- Guides the lifting carriage of a pallet stacker sideways in its mast; the guide rollers take only fore-and-aft forces.
- Sits on the end of a roller's stub axle. From that end face: a bore 16 mm in diameter goes 12 mm in, and the mast's steel web lies 4.5 mm out.
- A shim ring, 17 x 24 x 1 mm, lies between the axle's end and the pad to set the side play, about 0.3 mm.
- Side force up to 2.5 kN on one pad, sliding at 112 mm/s over 700 mm of travel.
- The web is plain rolled steel with little grease.
- Must be changeable without tools once the carriage is out.
- 800 a year.

The pad rubs on unmachined steel with hardly any grease, so it is made of acetal, which slides dry and wears instead of the mast.

It has the shape of a mushroom. The 30 mm head is 3.2 mm thick: with the 1 mm shim under it, its face stands 4.2 mm out and leaves 0.3 mm to the web. Inside its chamfer the face has about 630 mm², so 2.5 kN presses with 4.0 MPa.

The stem is 15.9 mm across and drops loosely into the 16 mm bore. It is 10 mm long, 1 through the shim and 9 in the axle, and stops 3 mm short of the bottom, so the head always rests on the shim. The web shuts the pad in, and it needs no fastener. Both edges have 0.8 mm chamfers, one to enter the bore and one to ride over scale. It is turned from rod and parted off.

The part in FreeCAD (millimetres):

```python
"""Thrust pad."""

import FreeCAD as App
import Part
from FreeCAD import Vector

FORK_X = 195
LEG_HALF = 61
BAR_T = 15
SHIM_T = 1
CHANNEL_X, CHANNEL = FORK_X + LEG_HALF - BAR_T, (104, 50, 12)
CHEEK_X = 169
CHEEK_T = 15
GUIDE = (35, 79.3, 28)
STUB_COLLAR = 9
PAD_D = 30
PAD_STEM = 16


def turn(profile):
    """Revolves corners (diameter, z) or (diameter, z, chamfer) about z."""
    points, corners = [Vector(p[0] / 2, 0, p[1]) for p in profile], []
    for k, (point, given) in enumerate(zip(points, profile)):
        if len(given) > 2:
            for other in (points[k - 1], points[(k + 1) % len(points)]):
                corners.append(point + (other - point).normalize() * given[2])
        else:
            corners.append(point)
    face = Part.Face(Part.makePolygon(corners + corners[:1]))
    return face.revolve(Vector(0, 0, 0), Vector(0, 0, 1), 360)


GUIDE_AT = CHEEK_T + STUB_COLLAR
STUB_END = GUIDE_AT + GUIDE[2] + 3.5


def make_thrust_pad():
    """Lies loose in the stub axle, shut in by the mast's web; the shim under it sets the side play.
    z runs along the axle toward the web; the axle's end face is at z = STUB_END, 55.5."""
    face = CHANNEL_X - CHANNEL[2] - CHEEK_X - 0.3
    return turn([
        (0, STUB_END - 9),
        (PAD_STEM - 0.1, STUB_END - 9, 0.8),
        (PAD_STEM - 0.1, STUB_END + SHIM_T),
        (PAD_D, STUB_END + SHIM_T),
        (PAD_D, face, 0.8),
        (0, face),
    ])


result = make_thrust_pad()
Part.show(result)
```
